The free end of a robot vacuum's brush roller turns in a ball bearing, 16 mm across, 5 mm wide and with an inner ring of 10.6 mm. This part seats that bearing in the brush deck and must come out downward by hand with the roller, without tools. Take the roller's axis as datum. The deck's pocket is open below. Above a flared mouth, which lies 11.4 mm below the axis, it is 20.7 mm wide and 7.9 mm long, and it narrows to 20.2 by 7.4 mm at its roof, 10.1 mm above. A post on the removable guard closes it 10.05 mm below the axis. A caught cord can pull the roller's end down with 30 N. Hair and dust collect here. One per robot, 40,000 a year.

The cap must hold a bearing tightly, yet slide in a dusty pocket. Acetal slides well on the deck's plastic and stays springy under a press fit, and a moulding gives the seat and the outside at once.

Outside it is a 20 mm square, so it cannot turn with the bearing, and it goes in whichever side is up. That leaves 0.1 mm to the roof and 0.05 mm to the guard's post while the seat is empty. The pressed-in bearing swells each side by some 0.045 mm, and the draft outside gives back 0.025 mm, so about 0.08 mm and 0.03 mm remain. It is 6.6 mm long, so the pocket leaves it some play along the axis for tilting the roller out. Corners of 3 mm and a bevelled end help it in.

The seat is 15.9 mm, pressed over 2.5 mm without draft; the rest opens slightly as a lead-in. The 0.1 mm of squeeze stretches the ring by 0.6%. A 12 mm relief behind the bearing, 0.5 mm deep, keeps the turning inner ring off the end wall.

The part in CadQuery (millimetres):

```python
"""Roller cap. The origin lies on the roller's axis at the cap's open end; z runs along the axis toward the closed end."""

import math

import cadquery as cq

DRAFT = 1.0
RIB_DRAFT = 0.6
BEARING_BORE = 15.9
LAND = 2.5
CAP_L = 6.6

outline = cq.Sketch().rect(20, 20).vertices().fillet(3)
cap = (
    cq.Workplane("XY")
    .placeSketch(outline)
    .extrude(CAP_L, taper=RIB_DRAFT)
    .faces(">Z")
    .edges()
    .chamfer(0.8)
)

bore_r = BEARING_BORE / 2
mouth_r = bore_r + (5 - LAND) * math.tan(math.radians(DRAFT))
bore = (
    cq.Workplane("XZ")
    .polyline([
        (0, 0),
        (mouth_r, 0),
        (bore_r, 5 - LAND),
        (bore_r, 5),
        (12 / 2, 5),
        (12 / 2, 5.5),
        (0, 5.5),
    ])
    .close()
    .revolve(360, (0, 0, 0), (0, 1, 0))
)

result = cap.cut(bore)
```
